Meals and parcels up to 280 × 340 × 200 mm and 10 kg ride in this tub, the lower bay of a delivery robot, which must also keep in a litre of spilled drink. Measured from the robot's centre at floor level (Y rearward), it meets an ABS front frame at y −207, whose 320 mm wide mouth runs from z 310 to 533 and whose trough, 326.1 mm wide and 12 mm deep, laps under the tub's front edge; it stands on a platform at z 295, and takes 3.5 mm screws from the front at x ±110, z 546 and from brackets at y 196, x ±126, z 318. Side plates stand at x ±165 and door drives hang to z 543 behind y −131; a key must reach screws below at x ±82, y −72 and 170, and a lamp lead leaves at x 88, z 498, in each of 2,000 robots a year.

I mould the tub in ABS because the frame is ABS: solvent cement then joins the two into one basin. The floor lies at z 298, so the frame's mouth forms a 12 mm lip that holds about 1.5 litres.

A deep tub needs draft, yet a parcel needs a level floor. I tilt the line of draw by 0.6 degrees, so the floor stays level and the ceiling takes the draft of both, dropping 8 mm over the 389 mm depth. The back is still 312 mm wide.

Walls are 3 mm, and the platform backs the floor under the load. Two ears above the mouth and two bosses behind take the screws. Four 16 mm holes in the floor let the key through and need plugs against spills. They and an 8 mm vent are drilled in a jig.

The model, in FreeCAD:

```python
"""Lower liner."""

import math
import FreeCAD as App
import Part
from FreeCAD import Vector

WALL = 3
LOW_DRAFT = 0.6
BOSS_D, PILOT = 7, 2.8  # for 3.5 mm thread-forming screws
BAY_W, BAY_Y0, BAY_Y1, BAY_R = 320, -207, 185, 12
LOWER_BAY = (298, 533)
EAR_X = 110
EAR_OUT = 13
LAMP_DOWN = 35
VENT_D = 8
LINER_BOSS_Y = 196
LINER_BOSS_UP = 20
BRACKET_X = 126
TRUNK_X = 88
PLUG_D = 16
FRONT, DOWN = Vector(0, -1, 0), Vector(0, 0, -1)
SIDES = (-1, 1)


def paired(*points):
    """Each point and its mirror image in X."""
    return [(side * p[0], *p[1:]) for p in points for side in SIDES]


def at_z(points, z):
    return [(x, y, z) for x, y in points]


FRONT_POSTS = paired((82, -72))
INNER_REAR_POSTS = paired((82, 170))
NECK_POSTS = FRONT_POSTS + INNER_REAR_POSTS
LINER_BOSSES = paired((BRACKET_X, LINER_BOSS_Y, LOWER_BAY[0] + LINER_BOSS_UP))


def slope(degrees):
    return math.tan(math.radians(degrees))


def rectangle(centre, width, height, radius):
    """A wire with rounded corners, upright and square to Y."""
    arcs = []
    for i, (sx, sz) in enumerate(((1, 1), (-1, 1), (-1, -1), (1, -1))):
        middle = centre + Vector(sx * (width / 2 - radius), 0, sz * (height / 2 - radius))
        angles = [math.radians(90 * i + a) for a in (0, 45, 90)]
        arcs.append([middle + Vector(radius * math.cos(a), 0, radius * math.sin(a)) for a in angles])
    edges = []
    for i, arc in enumerate(arcs):
        edges.append(Part.Arc(*arc).toShape())
        edges.append(Part.LineSegment(arc[2], arcs[(i + 1) % 4][0]).toShape())
    return Part.Wire(edges)


def holes(starts, way, d, depth):
    return [Part.makeCylinder(d / 2, depth, Vector(*start), way) for start in starts]


def bosses(tips, way, length):
    """Screw bosses, from their free ends toward the wall that they stand on."""
    foot_r = BOSS_D / 2 + length * slope(LOW_DRAFT)
    return [Part.makeCone(BOSS_D / 2, foot_r, length, Vector(*tip), way) for tip in tips]


def bay_solid(bay, grow):
    """A bay's room, grown all round. Its floor is level: the ceiling takes the draft of both."""
    (z0, z1), back = bay, BAY_Y1 - WALL + grow
    lean = (back - BAY_Y0) * slope(LOW_DRAFT)
    mouth = rectangle(Vector(0, BAY_Y0, (z0 + z1) / 2), BAY_W + 2 * grow, z1 - z0 + 2 * grow, BAY_R + grow)
    end = rectangle(Vector(0, back, (z0 + z1) / 2 - lean), BAY_W + 2 * (grow - lean), z1 - z0 + 2 * (grow - lean), BAY_R + grow)
    return Part.makeLoft([mouth, end], True, True)


def liner(bay):
    z1 = bay[1]
    ear_bosses = paired((EAR_X, BAY_Y0 + 11, z1 + EAR_OUT))
    tub = bay_solid(bay, WALL).cut(bay_solid(bay, 0))
    added = bosses(LINER_BOSSES, FRONT, LINER_BOSS_Y - BAY_Y1)
    for side in SIDES:
        ear = rectangle(Vector(side * EAR_X, BAY_Y0 + WALL, z1 + EAR_OUT - 2.5), 20, 18, 1)
        added.append(Part.Face(ear).extrude(FRONT * WALL))
    added += bosses(ear_bosses, FRONT, 9)
    tub = tub.fuse(added).removeSplitter()
    drilled = holes(LINER_BOSSES, FRONT, PILOT, LINER_BOSS_Y - BAY_Y1)
    drilled += holes(ear_bosses, FRONT, PILOT, 11)
    drilled += holes([(TRUNK_X, BAY_Y1, z1 - LAMP_DOWN)], FRONT, 8, WALL)
    return tub.cut(drilled)


tub = liner(LOWER_BAY)
tub = tub.cut(holes([(0, BAY_Y1, sum(LOWER_BAY) / 2)], FRONT, VENT_D, WALL))
tub = tub.cut(holes(at_z(NECK_POSTS, LOWER_BAY[0] + 1), DOWN, PLUG_D, WALL + 2))  # a key reaches the four screws that hold the body on the base

result = tub.removeSplitter()
Part.show(result)
```
